This housing holds the end of a lead screw above a steel bracket flange. The screw's axis lies 10 mm above the flange, which is 30 mm deep including a 3 mm upright wall at its outer edge. M4 screws come through the flange 15 mm to either side of the axis, 7 mm from the flange's inner edge. At one end the housing takes two ball bearings of 16 mm outside diameter, one from each face, with 18 x 1.1 mm flanges that bear on the faces. Two 4 mm nuts must fit between the outer bearing and the wall. At the other end it takes one bearing that slides. The thrust reaches 115 N. Twenty housings are needed a year.

Both bearings must share one true bore, so I mill a solid aluminium block and ream a 16 mm seat straight through. The flanges locate on the faces, and no shoulder is needed inside. The same block serves the sliding bearing.

It is 14 mm long. Set flush with the flange's inner edge, it leaves 30 - 3 - 14 = 13 mm to the wall, enough for the bearing's flange and the nuts. At 20 mm high it has 2 mm of metal above and below the seat. At 42 mm wide it leaves 4.75 mm between the seat and each 4.5 mm screw hole.

Thrust tips the block with 115 x 10 = 1,150 N mm. Over 7 mm to its edge, each screw holds 82 N. The seat's mouths have 0.3 mm chamfers to lead the bearings in, and the seat is masked when the block is anodised.

CAD program (CadQuery, mm):

```python
"""Bearing block. The screw's axis is Z, with one face at z = 0; +Y is up, and the block stands on the flange at y = -10."""

import cadquery as cq

HEAVY_ANGLE = (30, 30, 3)
CLEAR = {3: 3.4, 4: 4.5, 5: 5.5, 6: 6.6}
CORNER = 2
HEIGHT = 660
AXIS_Z = 673
END_WALL = HEAVY_ANGLE[2]
BLOCK_WIDTH, BLOCK_HEIGHT, BLOCK_LENGTH, BLOCK_BOLT_Y, BLOCK_CHAMFER = 42, 20, 14, 15, 0.3
BLOCK_AXIS = AXIS_Z - HEIGHT - END_WALL
BEARING_SEAT = 16

housing = (
    cq.Workplane("XY", origin=(0, -BLOCK_AXIS, 0))
    .box(BLOCK_WIDTH, BLOCK_HEIGHT, BLOCK_LENGTH, centered=(True, False, False))
    .faces(">Z")
    .workplane(origin=(0, 0, 0))
    .hole(BEARING_SEAT)
    .edges("%CIRCLE")
    .chamfer(BLOCK_CHAMFER)
    .edges("|Z and >Y")
    .fillet(CORNER)
    .faces("<Y")
    .workplane(origin=(0, 0, BLOCK_LENGTH / 2))
    .pushPoints([(s * BLOCK_BOLT_Y, 0) for s in (-1, 1)])
    .hole(CLEAR[4])
)

result = housing
```
